- One layer of a servo motor's stator core: 74 of these and 6 end layers make a 40 mm stack.
- Rotor: 30 mm across, ten poles, up to 6000 rpm, so the flux alternates at up to 500 Hz.
- Twelve coils, one to a tooth, each of 30 turns; wire 0.789 mm over its enamel, with 0.19 mm film round the coil.
- The winding nozzle needs 5 mm between neighbouring tooth tips. In the finished motor that gap may be 2.5 mm at most.
- Frame: bore 54.9 mm, shrunk on; it needs an interference of 0.05 mm or more.
- A 1.5 mm pin in the frame reaches in to radius 27 mm, at 90°, and sets the core's angle.
- Layers must leave the press as one pack.
- Peak torque on the whole stack: 3.8 N m.
- Yearly need: 3,700,000.

Flux at 500 Hz calls for thin insulated sheet: 0.5 mm M400-50A, stamped in a progressive die.

- The nozzle and the finished slot want different gaps. Eleven joints between teeth are lanced up to a hinge 0.5 mm wide and pressed flat again. Opened out, the tips stand about 7 mm apart; rolled shut, 2 mm.
- The twelfth joint is cut right through, at the keyway: 1.7 mm wide for the pin, 0.7 mm deep.
- Teeth are 4.4 mm wide. The yoke is 2.45 mm at the hinged joints, more than half a tooth's width, as it carries about half a tooth's flux. The keyway leaves 1.75 mm, the tightest place for flux.
- Coil room along the tooth is 7.9 mm, enough for nine turns a layer between the films.
- The outside is 55 ± 0.04 mm for the shrink fit.
- Twelve half-sheared pegs, 1.2 mm across and 0.25 mm high, lock each layer to the next. They sit behind the teeth, in the widest part of the yoke.

The part in build123d (millimetres):

```python
"""Lamination."""

import math
from build123d import *

KEYWAY = (1.7, 0.7)
TEETH = 12
STATOR_D = 55
STATOR_BORE = 30.8
SHEET = 0.5
TOOTH_W, SHOE_X, YOKE_X, SLOT_MOUTH, SLOT_R = 4.4, 16.3, 24.2, 2, 0.3
SEAM_ANGLE, HINGE_W, HINGE_L = 90, 0.5, 2
SHEAR_W = 0.02  # a sheared joint has no gap; it is drawn as a hairline
DIMPLE_D, DIMPLE_H, DIMPLE_X = 1.2, 0.25, 25.8  # half-sheared pegs lock each layer to the next
DOWN = (Align.CENTER, Align.CENTER, Align.MAX)


def polar(radius, angle):
    return radius * math.cos(math.radians(angle)), radius * math.sin(math.radians(angle))


def turned(point, angle):
    """A corner (x, y, ...) turned about the axis."""
    c, s = polar(1, angle)
    return (point[0] * c - point[1] * s, point[0] * s + point[1] * c, *point[2:])


def rounded(corners):
    """A face from corners (x, y, radius)."""
    with BuildSketch() as face:
        Polygon(*[corner[:2] for corner in corners], align=None)
        for x, y, radius in corners:
            if radius:
                fillet(face.vertices().sort_by_distance((x, y, 0))[0], radius)
    return face.sketch


HALF_PITCH = 180 / TEETH
SLOT_ANGLES = [SEAM_ANGLE - 2 * HALF_PITCH * k for k in range(TEETH)]
TOOTH_ANGLES = [angle - HALF_PITCH for angle in SLOT_ANGLES]
HINGE_X = STATOR_D / 2 - HINGE_W


def slot_corners(wider=0):
    """One slot about +x, from inside the bore round to inside the bore."""
    inside, flank, yoke = STATOR_BORE / 2 - 1, TOOTH_W / 2 - wider, YOKE_X + wider
    c, s = polar(1, HALF_PITCH)
    shoe = [(inside, -SLOT_MOUTH / 2, 0), ((SHOE_X - SLOT_MOUTH / 2 * s) / c, -SLOT_MOUTH / 2, 0), turned((SHOE_X, flank, SLOT_R), -HALF_PITCH)]
    side = ([turned((inside, flank, 0), -HALF_PITCH)] if wider else shoe) + [turned((yoke, flank, SLOT_R), -HALF_PITCH)]
    return side + [(yoke / c, 0, 0)] + [(x, -y, r) for x, y, r in reversed(side)]


wider = 0

with BuildPart() as layer:
    with BuildSketch():
        Circle(STATOR_D / 2)
        Circle(STATOR_BORE / 2, mode=Mode.SUBTRACT)
        with PolarLocations(0, TEETH, SEAM_ANGLE):
            add(rounded(slot_corners(wider)), mode=Mode.SUBTRACT)
            Rectangle(HINGE_X, SHEAR_W, align=(Align.MIN, Align.CENTER), mode=Mode.SUBTRACT)
        with Locations(*[Location(polar(HINGE_X, angle), angle) for angle in SLOT_ANGLES[1:]]):
            Rectangle(SHEAR_W, HINGE_L, align=(Align.MAX, Align.MIN), mode=Mode.SUBTRACT)
        with PolarLocations(STATOR_D / 2, 1, SEAM_ANGLE):
            Rectangle(2 * KEYWAY[1], KEYWAY[0], mode=Mode.SUBTRACT)
    extrude(amount=SHEET)
    with PolarLocations(DIMPLE_X, TEETH, TOOTH_ANGLES[0]):
        Cylinder(DIMPLE_D / 2, DIMPLE_H, align=DOWN)
        with Locations((0, 0, SHEET)):
            Cylinder(DIMPLE_D / 2, DIMPLE_H, align=DOWN, mode=Mode.SUBTRACT)

result = layer.part
```
